Needed: 3,000 a year, for hydraulic counterbalance cartridges working in mineral oil.

- It ends the lift of a poppet, and the inward travel of a nut on the adjusting screw.
- Datum: the shoulder at the end of the M8 adjusting screw. An M6 x 0.75 tail, 8 long, projects from it toward the poppet.
- The poppet's end face, 6.2 to 9.4 mm across, must be stopped 20.4 mm from the shoulder.
- A check piston's stem projects from the poppet with an M3 locknut, 6.4 across corners, and a 7 mm washer. They reach up to 6 mm past the stop plane and must stay free.
- A spring of 11.3 mm inside diameter surrounds everything.
- Worst push from the poppet: 3.4 kN. The travelling nut must not unscrew the part.
- It is fitted from the poppet's end.

The part is a long tube: it must bridge 20.4 mm inside the spring and leave the stem's nut free. At 10 mm outside it clears the spring by 0.65 all round. An 8 mm bore, 8 deep, takes the washer and locknut.

The remaining 12.4 mm is tapped M6 x 0.75. The nut seats on the screw's shoulder, so the poppet pushes it home and does not pull on the thread. The thread is finer than the M8 x 1.25 screw, so the travelling nut cannot drag it along; thread locker secures it as well.

Free-cutting steel bar, turned and tapped, is enough. The poppet meets about 16 mm² of the rim, 210 MPa at 3.4 kN. The shoulder contact is tighter: at least 10 mm², up to 340 MPa if the thread carries nothing, so this is the place to watch. A slot 2 wide and 1.5 deep takes a screwdriver.

The part in build123d (millimetres):

```python
"""Stop nut. z = 0 at the slotted end, which faces the poppet."""

from build123d import *

HOUSING_TOP = 34
HOUSING_END = -20.5
END_WALL = 6
CHAMBER_TOP = HOUSING_TOP - END_WALL
ROD_L = 31.3
PISTON_L = 6.8
FLANGE_T = 2
BOSS_D = 10
BOSS_L = 2.5
LIFT = 2
SPIGOT_L = 6
COLLAR_T = 2
WASHER_T = 1
STOP_D = 6
STOP_BORE, STOP_BORE_L, STOP_SLOT_W, STOP_SLOT_DEPTH = 8, 8, 2, 1.5  # the stop nut also ends the poppet's lift
NUT_L = 7.9
NUT_RECESS = 2.5
TRAVEL, SETTING = 4.7, 2.5  # of the travelling nut: 3.75 turns from over 345 bar down to 10, which lets the load down; set to 212
PISTON_TOP = ROD_L + PISTON_L
POPPET_L = PISTON_TOP + FLANGE_T + BOSS_L
SLEEVE_AT = HOUSING_END
POPPET_AT = SLEEVE_AT + SPIGOT_L - PISTON_TOP
ADJUSTER_AT = CHAMBER_TOP - WASHER_T
NUT_AT = ADJUSTER_AT - COLLAR_T + NUT_RECESS - NUT_L - SETTING
SCREW_END = NUT_AT + SETTING - TRAVEL - BOSS_L - ADJUSTER_AT
STOP_AT = POPPET_AT + POPPET_L + LIFT
STOP_L = ADJUSTER_AT + SCREW_END - STOP_AT
UNDERSIDE = Rot(180, 0, 0)

with BuildPart() as nut:
    Cylinder(BOSS_D / 2, STOP_L, align=(Align.CENTER, Align.CENTER, Align.MIN))
    with Locations(UNDERSIDE):
        CounterBoreHole(STOP_D / 2, STOP_BORE / 2, STOP_BORE_L)
    Box(2 * BOSS_D, STOP_SLOT_W, 2 * STOP_SLOT_DEPTH, mode=Mode.SUBTRACT)

result = nut.part
```
